Background: a crate gripper hangs from four pins on a flat frame. Two beams of the frame carry the pins; this part joins the beams at their ends and keeps them level and parallel.

Requirements:
- The beams are 60 wide and 40 high, and their centrelines are 740 apart. The part fills the gap between their facing sides.
- Its top and bottom may not stand past the beams.
- When the gripper lands unevenly, one pin can hang free. That corner's share, 0.9 kN, then has to cross to the other beam through this part.
- It is painted with the frame and used in a wet hall.
- 50 pieces a year.

The gap is 740 - 60 = 680, and that is the length. I use 60 x 40 x 4 tube in S235, laid flat so that it is as high as the beams. Top and bottom come out flush, and it can be welded to them all round.

The bad case is a free pin. The part then works as a cantilever from the far beam: 0.9 kN x 680 = 0.61 kN m. With about 8.1 cm³ of section modulus that is roughly 75 MPa, well below the 235 MPa yield. A flat bar could carry the bending, but would let the frame twist; the closed tube resists both.

Welding closes both ends, so a 6 mm hole in the underside, 100 from one end, lets hot air out while the last seam is made. Sawing and that one hole are all the work.

CAD program (OpenSCAD, mm):

```openscad
// Hanger side. It is drawn standing on one end: Z runs along the tube, and its underside in the frame faces -Y.

$fn = 96;
eps = 0.01;

PIN_Y = 370;
HANGER = [60, 40, 4];  // width, height, wall

module rounded_rectangle(w, h, r) {
    offset(r = r)
        square([w - 2 * r, h - 2 * r], center = true);
}

// The cross-section of a tube.
module stock(section) {
    w = section[0];
    h = section[1];
    wall = section[2];
    r = 2 * wall;
    difference() {
        rounded_rectangle(w, h, r);
        rounded_rectangle(w - 2 * wall, h - 2 * wall, r - wall);
    }
}

difference() {
    linear_extrude(height = 2 * PIN_Y - HANGER[0])
        stock(HANGER);

    // vent
    translate([0, -HANGER[1] / 2 - eps, 100])
        rotate([-90, 0, 0])
            cylinder(d = 6, h = HANGER[2] + 2 * eps);
}
```
